Battery packs hang under a drone's arms with their outer ends exposed to knocks in the field and in the van. Each end needs a protector that stays on the pack.

1. The pack's end is 64 × 44 mm with 5 mm corner radii.
2. A charging socket, 13 × 7 mm, sits in the middle of that end face. It must stay reachable with fingers and a plug.
3. A cable tie round the pack begins 14.6 mm back from the end, and its place must stay free. So must that of the foam block, 36 mm wide, which lies on the pack's top face under the arm's tube and begins 13 mm back from the end.
4. The arm's tube runs 11.5 mm above the pack's top face.
5. It is bonded on once, and sees dust, dew and 0 to 40 °C.
6. Make 600 a year.

The protector has to give under a knock and hug a box with rounded corners, so it is a soft cap moulded in TPE. A cap shape leaves the mould along one straight pull.

The wall is 1.5 mm throughout, so it fills and cools evenly. It adds less than 2 mm on top of the pack, well clear of the tube. The skirt reaches 12 mm back along the pack and stops 1 mm short of the foam block and 2.6 mm short of the tie. That depth covers the corners, where knocks land, and gives the adhesive a band all round.

Inside and outside both open by 1° towards the mouth. The cap releases from its core, and still fits the pack's 64 × 44 mm closely at the closed end.

A window of 52 × 32 mm in the end face leaves the charging socket open with room for fingers. The 6 mm lip round it covers the pack's edge and stops the cap from sliding further on.

CAD program (FreeCAD, mm):

```python
"""Pack bumper."""

import math
import FreeCAD as App
import Part
from FreeCAD import Vector

PACK_SIZE = (160, 64, 44)
PACK_CORNER = 5
BUMPER_WALL, BUMPER_DEPTH, BUMPER_WINDOW, BUMPER_DRAFT = 1.5, 12, (52, 32, 9), 1


def rounded_rectangle(length, width, radius, z):
    """A centred rectangle with round corners, as a wire at height z."""
    x, y = length / 2, width / 2
    cx, cy = x - radius, y - radius
    up = Vector(0, 0, 1)
    return Part.Wire([
        Part.makeLine(Vector(x, -cy, z), Vector(x, cy, z)),
        Part.makeCircle(radius, Vector(cx, cy, z), up, 0, 90),
        Part.makeLine(Vector(cx, y, z), Vector(-cx, y, z)),
        Part.makeCircle(radius, Vector(-cx, cy, z), up, 90, 180),
        Part.makeLine(Vector(-x, cy, z), Vector(-x, -cy, z)),
        Part.makeCircle(radius, Vector(-cx, -cy, z), up, 180, 270),
        Part.makeLine(Vector(-cx, -y, z), Vector(cx, -y, z)),
        Part.makeCircle(radius, Vector(cx, -cy, z), up, 270, 360),
    ])


def bumper_body(wall):
    """The bumper's outside, or with no wall the room for the pack's end, which lies at z = 0."""
    slope = math.tan(math.radians(BUMPER_DRAFT))
    sections = []
    for z in (-wall, BUMPER_DEPTH):
        grow = wall + z * slope
        sections.append(rounded_rectangle(PACK_SIZE[1] + 2 * grow, PACK_SIZE[2] + 2 * grow, PACK_CORNER + grow, z))
    return Part.makeLoft(sections, True, True)


def bumper_window():
    length, width, radius = BUMPER_WINDOW
    flare = BUMPER_WALL * math.tan(math.radians(3 * BUMPER_DRAFT))
    outside = rounded_rectangle(length + 2 * flare, width + 2 * flare, radius + flare, -BUMPER_WALL)
    inside = rounded_rectangle(length, width, radius, 0)
    return Part.makeLoft([outside, inside], True, True)


bumper = bumper_body(BUMPER_WALL)
bumper = bumper.cut(bumper_body(0))
bumper = bumper.cut(bumper_window())

result = bumper.removeSplitter()
Part.show(result)
```
